An adapter is needed, 150 a year, to hang a 95 g microscope objective under a focusing carriage, square to the optical axis and free of glare. Measured upward from the objective's shoulder, the objective enters with an RMS thread (20.32 mm × 36 per inch) 4.5 mm long, and the carriage's underside must seat at 7.5 mm, above which it offers an M25 × 0.75 thread 7 mm deep. A fixed lens tube of 19 mm diameter hangs on the same axis and, when the carriage is at its highest, reaches down to 6.3 mm; a felt ring of 28.4 mm bore surrounds the adapter below the carriage and must not be touched, and contact forces on the objective stay below 9 N.

Both threads and both shoulders share one axis, which makes this a turned part. Aluminium keeps the moving mass low, and black anodising cuts reflections in the light path.

The body is 28 mm in diameter up to the 7.5 mm shoulder, leaving 0.2 mm to the felt all round. That shoulder sets the objective's height, so it is a face and not a thread end.

The RMS thread is 6 mm deep, 1.5 mm more than the objective needs. Above it the bore opens to 21 mm, so the lens tube can dip in with 1 mm free all round and still stop short of the objective.

The M25 thread ends at 14 mm, 0.5 mm below the carriage's top. A relief 1.5 mm wide and 23.8 mm in diameter lets the shoulder seat fully. The wall there is 1.4 mm, ample for 9 N.

CAD program (CadQuery, mm):

```python
"""Nosepiece. RMS thread below; M25 x 0.75 above, which goes in with thread locker."""

import cadquery as cq

SLIDE_T = 1
HOLDER_Z = 81.5
HOLDER_T = 6.5
NEST_DEPTH = 2.5
HOLDER_TOP = HOLDER_Z + HOLDER_T
SPECIMEN_Z = HOLDER_TOP - NEST_DEPTH + SLIDE_T
NOSE_Z = (139, 146)
PARFOCAL = 45
RMS_D = 20.32
RMS_L = 6
OBJECTIVE_Z = SPECIMEN_Z + PARFOCAL
NOSEPIECE_D = 28
NOSEPIECE_THREAD = 25
NOSEPIECE_BORE = 21
THREAD_RELIEF = (1.2, 1.5)  # off the diameter, and wide


def turned(profile):
    """The outline (diameter, z) revolved about z."""
    return (
        cq.Workplane("XZ")
        .polyline([(d / 2, z) for d, z in profile])
        .close()
        .revolve(360, (0, 0, 0), (0, 1, 0))
    )


flange, length = NOSE_Z[0] - OBJECTIVE_Z, NOSE_Z[1] - 0.5 - OBJECTIVE_Z
neck, start = NOSEPIECE_THREAD - THREAD_RELIEF[0], flange + THREAD_RELIEF[1]

result = turned([(RMS_D, 0), (NOSEPIECE_D - 1, 0), (NOSEPIECE_D, 0.5), (NOSEPIECE_D, flange), (neck, flange), (neck, start), (NOSEPIECE_THREAD, start),
                 (NOSEPIECE_THREAD, length - 0.5), (NOSEPIECE_THREAD - 1, length), (NOSEPIECE_BORE, length), (NOSEPIECE_BORE, RMS_L), (RMS_D, RMS_L)])
```
